Above the inner panel of a freezer's closed door, a 15 mm slot lets chamber air at -30 °C reach the gasket. This part narrows that slot. Sizes in mm: x from the middle, depth from the cabinet's front, z above ground.

- Narrow the slot to 10 or less, over a height of at least 10.
- The door's inner panel has its face at depth 9 and its upper edge at about z 1,633. It swings out forward; keep 5 clear of it.
- Behind the slot stands the frame of the opening, PVC with ABS corners: a flat face at depth 24, from z 1,632 to 1,660. Foam backs it.
- That face ends at x ±262, and its upper corners are rounded to R14.
- Boxes are lifted in and out below z 1,600.
- It carries only itself and the wipe of a cloth with detergent or ethanol.
- 3,000 pieces a year.

The task is a light strip that hangs in front of the frame and reaches below the door panel's upper edge. Its section never changes, so it is extruded. PVC matches the frame that it is bonded to, and both shrink alike in the cold.

The front wall stands at 17 mm depth, which leaves a slot of 8 mm before the door panel. It hangs down to 1,621 mm and overlaps the panel's edge by about 12 mm.

Behind it the section is an open channel with 2 mm walls, so the die needs no core. A foot 8 mm high lies on the frame's flat face for the bond. The strip weighs 102 mm² × 510 mm × 1.4 g/cm³ = 73 g, little for 4,000 mm² of adhesive. A short flange stiffens the free lower edge.

The length is 510 mm, cut square. At the full 524 mm the strip's upper ends would run into the frame's round corners.

The model, in CadQuery:

```python
"""Lintel. X runs along it from the middle, Y is up with its zero 1,666 mm above ground, and Z is the depth from the cabinet's front."""

import cadquery as cq

LINTEL, LINTEL_L = [(-10, 17), (-10, 24), (-18, 24), (-18, 22), (-12, 22), (-12, 19), (-43, 19), (-43, 24), (-45, 24), (-45, 17)], 510

result = cq.Workplane("YZ").polyline(LINTEL).close().extrude(LINTEL_L / 2, both=True)
```
